Job: the return wheel of a toothed-belt drive that moves a 3 kg gantry in a clean indoor instrument.

The belt is a T5, 10 mm wide, with its teeth inward. The driving pulley has 20 teeth, and both strands must run parallel. The tips of the belt's teeth lie 1.7 mm inside its pitch line. Belt speed is 400 mm/s, and the two strands together pull with up to 200 N.

The wheel runs on two 625 bearings (5 x 16 x 5 mm) on a fixed 5 mm axle. From the wheel's back face, the bearings occupy 0 to 5 mm and 7 to 12 mm, with an 8 mm spacer between their inner rings. The belt's middle lies at 7 mm. A belt clamp passes with its corner 21 mm from the axis. One per machine, 150 a year.

The belt only turns back here, so the wheel needs no teeth. A 20-tooth T5 pulley has a pitch radius of 15.9 mm. Less 1.7 mm, the tooth tips run at 14.2 mm, so a plain tread of 28.4 mm keeps the strands parallel.

Acetal turns cleanly, runs quietly against the belt and is light. At 4 turns a second it barely warms.

The tread is 11 mm wide, 0.5 mm more than the belt on each side. Flanges 1.5 mm thick and 40 mm in diameter guide it, and pass the clamp's corner by 1 mm.

Both bearing seats are bored to 15.92 mm for a press fit. A 2 mm rib between them, with a 14 mm eye, stops the outer rings and clears the spacer. The belt's middle lies between those of the two bearings, so the 200 N splits into about 130 N and 70 N. Chamfers at both mouths start the bearings straight.

CAD program (CadQuery, mm):

```python
"""X idler. Its back lies on z = 0; a 625 bearing is pressed in from each side, and the rib between them holds the wheel."""

import cadquery as cq

IDLER_D, IDLER_W, IDLER_FLANGE, IDLER_TREAD, IDLER_EYE, IDLER_RIB = 40, 14, 1.5, 28.4, 14, 2
BEARING_D = 16
BEARING_W = 5
IDLER_SEAT = BEARING_D - 0.08


def turned(profile):
    """Revolves a closed outline of (diameter, z) about z."""
    return (
        cq.Workplane("XZ")
        .polyline([(d / 2, z) for d, z in profile])
        .close()
        .revolve(360, (0, 0, 0), (0, 1, 0))
    )


rim, rib = IDLER_W - IDLER_FLANGE, (BEARING_W, BEARING_W + IDLER_RIB)
wheel = turned([(IDLER_SEAT, 0.5), (IDLER_SEAT + 1, 0), (IDLER_D, 0), (IDLER_D, IDLER_FLANGE), (IDLER_TREAD, IDLER_FLANGE), (IDLER_TREAD, rim), (IDLER_D, rim), (IDLER_D, IDLER_W),
                (IDLER_SEAT + 1, IDLER_W), (IDLER_SEAT, IDLER_W - 0.5), (IDLER_SEAT, rib[1]), (IDLER_EYE, rib[1]), (IDLER_EYE, rib[0]), (IDLER_SEAT, rib[0])])

result = wheel
```
